Three of these join the hand grips of a drill press to its feed hub, so 15,000 are made a year. The hub offers a flat spot face with an M10 thread behind it, 15.75 mm deep. The grip is 78 mm long and takes an M10 thread 25 mm deep at its foot. For enough leverage the middle of the grip has to stand at least 100 mm out from the spot face. A hand pushes there with up to 120 N, square to the rod. The bare length between hub and grip is in plain view, and sweaty, oily hands touch it daily.

Bending at the hub decides the size. Bright C45 bar of 10 mm needs no turning on its diameter and takes M10 directly at both ends.

The rod is 106 mm long: 13.5 mm in the hub, 67.5 mm bare and 25 mm in the grip. That puts the grip's middle 106.5 mm from the spot face. At the thread's core, 8.16 mm across, the stress is 120 × 106.5 / 53 = 241 MPa, well under the yield of cold-drawn C45.

The rod stops 2.25 mm short of the bottom of the hub's thread, so it can be screwed in to depth without jamming on the thread's end. But it has no shoulder either, so nothing tightens it there, and a hand that twists the grip can unscrew it from a dry thread. So medium-strength threadlocker goes into the hub's thread, with both threads free of oil, and the rod rests at its 13.5 mm until that has set. Only then is the grip screwed on, because it tightens against the rod's end and would turn the rod deeper into the hub. Both ends have 1 mm chamfers to start the threads. Chrome protects the visible length from sweat.

The part in build123d (millimetres):

```python
"""Feed rod. z = 0 is its end in the hub, 13.5 behind the spot face; medium-strength threadlocker holds it there."""

from build123d import *

EDGE = 0.5
FEED_ROD_D = 10  # cold-drawn bar
FEED_ROD_L = 106


def outline(points, plane=Plane.XY):
    """A closed outline; a third number rounds that corner."""
    with BuildSketch(plane) as sketch:
        Polygon(*[p[:2] for p in points], align=None)
        for u, v, r in (p for p in points if len(p) == 3):
            fillet(sketch.vertices().sort_by_distance((u, v, 0))[0], r)
    return sketch.sketch


def turned(points, mode=Mode.ADD):
    """Revolves (radius, z) about z."""
    revolve(outline(points, Plane.XZ), Axis.Z, mode=mode)


def pin(d, zs, edge=EDGE):
    turned([(0, zs[0]), (d / 2 - edge, zs[0]), (d / 2, zs[0] + edge), (d / 2, zs[1] - edge), (d / 2 - edge, zs[1]), (0, zs[1])])


with BuildPart() as rod:
    pin(FEED_ROD_D, (0, FEED_ROD_L), 2 * EDGE)

result = rod.part
```
